This is the frame and cylinder of a small air gripper, 1,000 a year, at most 20 mm thick and about 45 g. Heights count from the shoulder that rests on a 14 mm split clamp, 20 mm deep; the shank's end takes an M12 x 1 nut for use instead of the clamp. Two M5 screws, 14 mm apart at height 4.5, are the other mount. Two opposed 13.8 mm pistons, with cup seals 14.4 mm across the free lip, slide crosswise at height 16 under 8 bar; their lips stay within 9.9 mm of the middle. Two 8 mm thick jaws swing above on 3 x 14 dowels, 8 mm either side of centre at height 31, each loaded with 233 N. Their tails enter the bore beyond 12 mm from the middle. They need stops there and at height 24.5. Air enters by M5 at the rear end or front; an 8 mm plug closes the other. A flush triangular cover, 20.2 x 12.2 x 1.5 mm, retains the dowels; an M2.5 x 4 countersunk screw on the centre line at height 29.5 holds it.

The mass limit asks for aluminium; 6061-T6 machines and anodises well, and at 1,000 a year bar stock needs no die. The shank is turned, the block milled to 30 x 18 mm, and the 14 mm cylinder bored right through, leaving 2 mm of wall front and back.

An 8.2 mm slot guides the jaws. Its floor is a web 24 mm long and 1.5 mm thick over the bore; its top and ends are the jaw stops. Beyond the web the slot opens the bore, so the top there is relieved by 0.4 mm and a 1.1 mm ramp leads the seal's lip in. The ramp starts 10.9 mm from the middle, clear of the working lip.

The dowel holes are reamed from the front to a step 16 mm deep, with 2 mm knock-out holes behind. A 3 mm passage joins both ports to the middle of the cylinder. Above height 37.4 the cheeks thin to 14 mm over both, which saves mass.

CAD program (CadQuery, mm):

```python
"""Body."""

from math import atan2, cos, degrees, radians, sin, tan
import cadquery as cq

M5 = 5
M5_CORE = 4.2
M5_MOUTH = 5.5
DRILL_POINT, SINK_ANGLE = 140, 90
EDGE_BREAK = 0.3
BODY_W, BODY_T, BODY_H = 30, 18, 45
BODY_CHAMFER = 1.8
TAPER_Z, TAPER_ANGLE, TAPER_R, TOP_R = 30, 22, 1, 5
STEP_Z, CHEEKS_T = 37.4, 14
SLOT_W = 8.2
FLOOR_Z, WEB_W = 24.5, 24  # web over the cylinder, which stops the jaws both ways
BORE_D, BORE_Z = 14, 16
BORE_LEAD, LEAD_L = 0.3, 1.1  # lead-in for the seal at each mouth
WINDOW_LEAD, WINDOW_R, WINDOW_ANGLE = 0.4, 4, 30  # relief where the slot opens the bore: depth, run-out, half span
SHANK_D, SHANK_L = 14, 20
SHANK_ROOT_R = 0.4
THREAD_D = 12
THREAD_L = 8.5
THREAD_CHAMFER = 0.7
RELIEF_D, RELIEF_L = 10.6, 1.5
STEM_L = SHANK_L + RELIEF_L + THREAD_L
MOUNT_PITCH, MOUNT_Z = 14, 4.5
PORT_Z, RECESS_D = 6.5, 8.3  # the recess takes the plug, or an M5 fitting with a round body up to 8 or a 7 mm hexagon
PORT_MOUTH = 5.2  # both ports are tapped from a flat face, on which the plug or a fitting's gasket seals
PORT_TAP, PORT_DRILL = 7.8, 10
INLET_TAP, INLET_DRILL = 8, 14
PASSAGE_D, PASSAGE_DRILL = 3, 39.5
PIVOT_X, PIVOT_Z = 8, 31
PIN_D = 3
PIN_REAM, PIN_DRILL, PIN_DRILL_D = 16, 16.6, 2.8  # two depths from the front, and the drill
KNOCK_OUT_D = 2  # lets a punch drive each pin out from the back
COVER_R, COVER_GAP, COVER_CHAMFER = 2.1, 0.2, 0.15
COVER_T = 1.5
SCREW_Z = 29.5
SCREW_D = 2.5
PLUG_HEAD = 1.5
TOP_W = BODY_W - 2 * (BODY_H - TAPER_Z) * tan(radians(TAPER_ANGLE))
COVER_CORNERS = [(-PIVOT_X, PIVOT_Z), (0, PIVOT_Z - PIVOT_X), (PIVOT_X, PIVOT_Z)]
WINDOW_ARC_R = BORE_D / 2 + WINDOW_LEAD - WINDOW_R
FRONT = cq.Workplane("XZ", origin=(0, -BODY_T / 2, 0))
BACK = cq.Workplane(cq.Plane((0, BODY_T / 2, 0), (-1, 0, 0), (0, 1, 0)))
BOTTOM = cq.Workplane(cq.Plane((0, 0, -STEM_L), (1, 0, 0), (0, 0, -1)))


def point_length(d):
    """Length of a drill's point."""
    return d / 2 / tan(radians(DRILL_POINT / 2))


def drilling(d, depth):
    """The room that a drill leaves below z = 0."""
    return (
        cq.Workplane("XZ")
        .polyline([(0, 0), (0, -depth - point_length(d)), (d / 2, -depth), (d / 2, 0)])
        .close()
        .revolve(360, (0, 0, 0), (0, 1, 0))
        .val()
    )


def body_outline(half_t):
    """The block seen from the front, with that thickness to each side."""
    return (
        cq.Workplane("XZ", origin=(0, half_t, 0))
        .polyline([(-BODY_W / 2, 0), (BODY_W / 2, 0), (BODY_W / 2, TAPER_Z), (TOP_W / 2, BODY_H),
                   (-TOP_W / 2, BODY_H), (-BODY_W / 2, TAPER_Z)])
        .close()
        .extrude(2 * half_t)
        .edges("|Y").edges(">>Z[1]").fillet(TAPER_R)
        .edges("|Y").edges(">Z").fillet(TOP_R)
    )


def window_outline(radius):
    """The relief at the top of the bore, about the bore's axis with x toward the web; it runs out with that radius."""
    a, rim = radians(WINDOW_ANGLE), WINDOW_ARC_R + radius
    x, y = WINDOW_ARC_R * cos(a), WINDOW_ARC_R * sin(a)
    mid_x, mid_y = x + radius * cos(a + radians(45)), y + radius * sin(a + radians(45))
    end_x, end_y = x - radius * sin(a), y + radius * cos(a)
    return (
        cq.Workplane(cq.Plane((WEB_W / 2, 0, BORE_Z), (0, 0, 1), (-1, 0, 0)))
        .moveTo(rim * cos(a), -rim * sin(a))
        .threePointArc((rim, 0), (rim * cos(a), rim * sin(a)))
        .threePointArc((mid_x, mid_y), (end_x, end_y))
        .lineTo(end_x, -end_y)
        .threePointArc((mid_x, -mid_y), (rim * cos(a), -rim * sin(a)))
        .close()
    )


inlet, passage = drilling(M5_CORE, INLET_DRILL), drilling(PASSAGE_D, PASSAGE_DRILL)
port, pin_hole = drilling(M5_CORE, PORT_DRILL), drilling(PIN_DRILL_D, PIN_DRILL)
cheeks = (
    body_outline(CHEEKS_T / 2)
    .faces("|Y").edges().chamfer(EDGE_BREAK)
    .cut(cq.Workplane("XY").box(2 * BODY_W, 2 * BODY_T, 2 * STEP_Z))
)
seal_way = window_outline(WINDOW_R).extrude(-BODY_W / 2).union(
    window_outline(WINDOW_R).extrude(2 * LEAD_L, taper=degrees(atan2(WINDOW_LEAD, LEAD_L)))
)

# Block, with chamfers on its long edges and under the step
body = (
    cq.Workplane("XY")
    .box(BODY_W, BODY_T, STEP_Z, centered=(True, True, False))
    .edges("|Z").chamfer(BODY_CHAMFER)
    .faces("<Z").edges().chamfer(EDGE_BREAK)
    .cut(
        cq.Workplane("YZ", origin=(-BODY_W, 0, 0))
        .pushPoints([(-BODY_T / 2, STEP_Z), (BODY_T / 2, STEP_Z)])
        .polygon(4, 2 * BODY_CHAMFER)
        .extrude(2 * BODY_W)
    )
)

# Tapered top and thin cheeks
body = body.intersect(body_outline(BODY_T)).union(cheeks)

# Shank, relief and thread
r, relief_r, thread_r, c = SHANK_D / 2, RELIEF_D / 2, THREAD_D / 2, THREAD_CHAMFER
thread_top = -SHANK_L - RELIEF_L
shank = (
    cq.Workplane("XZ")
    .polyline([(0, 0), (0, -STEM_L), (thread_r - c, -STEM_L), (thread_r, c - STEM_L), (thread_r, thread_top - c),
               (relief_r, thread_top), (relief_r, -SHANK_L), (r - EDGE_BREAK, -SHANK_L),
               (r, EDGE_BREAK - SHANK_L), (r, 0)])
    .close()
    .revolve(360, (0, 0, 0), (0, 1, 0))
)
body = (
    body.union(shank)
    .edges("%CIRCLE").edges(cq.selectors.NearestToPointSelector((0, 0, 0)))
    .fillet(SHANK_ROOT_R)
)

# Jaw slot with its lead-in; at both ends it runs down into the cylinder
web = cq.Workplane("XY", origin=(0, 0, BORE_Z)).box(
    WEB_W, BODY_T, FLOOR_Z - BORE_Z, centered=(True, True, False)
)
slot = (
    cq.Workplane("XY", origin=(0, 0, BORE_Z))
    .box(2 * BODY_W, SLOT_W, BODY_H, centered=(True, True, False))
    .cut(web)
)
slot_lead = (
    cq.Workplane("YZ", origin=(-BODY_W, 0, 0))
    .pushPoints([(0, BODY_H)])
    .polygon(4, SLOT_W + 2 * EDGE_BREAK)
    .extrude(2 * BODY_W)
)
body = body.cut(slot).cut(slot_lead)

# Cylinder, with a lead-in for the seal at each mouth
half, r = BODY_W / 2, BORE_D / 2
bore = (
    cq.Workplane("XY", origin=(0, 0, BORE_Z))
    .polyline([(-half, 0), (half, 0), (half, r + BORE_LEAD), (half - LEAD_L, r), (LEAD_L - half, r),
               (-half, r + BORE_LEAD)])
    .close()
    .revolve(360, (0, 0, 0), (1, 0, 0))
)
body = body.cut(bore)

# Relief that keeps the seal's lip off the slot's edges, and a ramp that leads it under the web
body = body.cut(seal_way).cut(seal_way.mirror("YZ"))

# M5 air port in the shank, and the passage to the cylinder
body = (
    body.copyWorkplane(BOTTOM).pushPoints([(0, 0)])
    .cskHole(M5, PORT_MOUTH, SINK_ANGLE, INLET_TAP)
    .copyWorkplane(BOTTOM).pushPoints([(0, 0)])
    .cutEach(lambda loc: inlet.moved(loc), True)
    .copyWorkplane(BOTTOM).pushPoints([(0, 0)])
    .cutEach(lambda loc: passage.moved(loc), True)
)

# M5 air port in the front, in the floor of the plug's recess
body = (
    body.copyWorkplane(FRONT).pushPoints([(0, PORT_Z)])
    .hole(RECESS_D, PLUG_HEAD)
    .copyWorkplane(FRONT).pushPoints([(0, PORT_Z)])
    .cutEach(lambda loc: port.moved(loc), True)
    .copyWorkplane(FRONT.workplane(offset=-PLUG_HEAD)).pushPoints([(0, PORT_Z)])
    .cskHole(M5, PORT_MOUTH, SINK_ANGLE, PORT_TAP - PLUG_HEAD)
)

# M5 mounting holes
for side in (FRONT, BACK):
    body = (
        body.copyWorkplane(side)
        .pushPoints([(-MOUNT_PITCH / 2, MOUNT_Z), (MOUNT_PITCH / 2, MOUNT_Z)])
        .cskHole(M5, M5_MOUTH, SINK_ANGLE, BODY_T / 2)
    )

# Cover pocket and its tapped hole
pocket = (
    cq.Workplane("XZ", origin=(0, -BODY_T / 2, 0))
    .polyline(COVER_CORNERS)
    .close()
    .offset2D(COVER_R + COVER_GAP)
    .extrude(-COVER_T)
)
reach = 2 * COVER_R
pocket_mouth = cq.selectors.BoxSelector(
    (-PIVOT_X - reach, -BODY_T / 2 - 0.1, PIVOT_Z - PIVOT_X - reach),
    (PIVOT_X + reach, -BODY_T / 2 + 0.1, PIVOT_Z + reach),
)
body = (
    body.cut(pocket)
    .edges(pocket_mouth).chamfer(COVER_CHAMFER)
    .copyWorkplane(FRONT).pushPoints([(0, SCREW_Z)])
    .hole(SCREW_D, BODY_T / 2)
)

# Pin holes, which step down to knock-out holes in the rear cheek
pivots = [(-PIVOT_X, PIVOT_Z), (PIVOT_X, PIVOT_Z)]
body = (
    body.copyWorkplane(FRONT).pushPoints(pivots)
    .cutEach(lambda loc: pin_hole.moved(loc), True)
    .copyWorkplane(FRONT).pushPoints(pivots)
    .hole(KNOCK_OUT_D, BODY_T)
    .copyWorkplane(FRONT.workplane(offset=-COVER_T)).pushPoints(pivots)
    .cskHole(PIN_D, PIN_D + 2 * EDGE_BREAK, SINK_ANGLE, PIN_REAM - COVER_T)
)

result = body
```
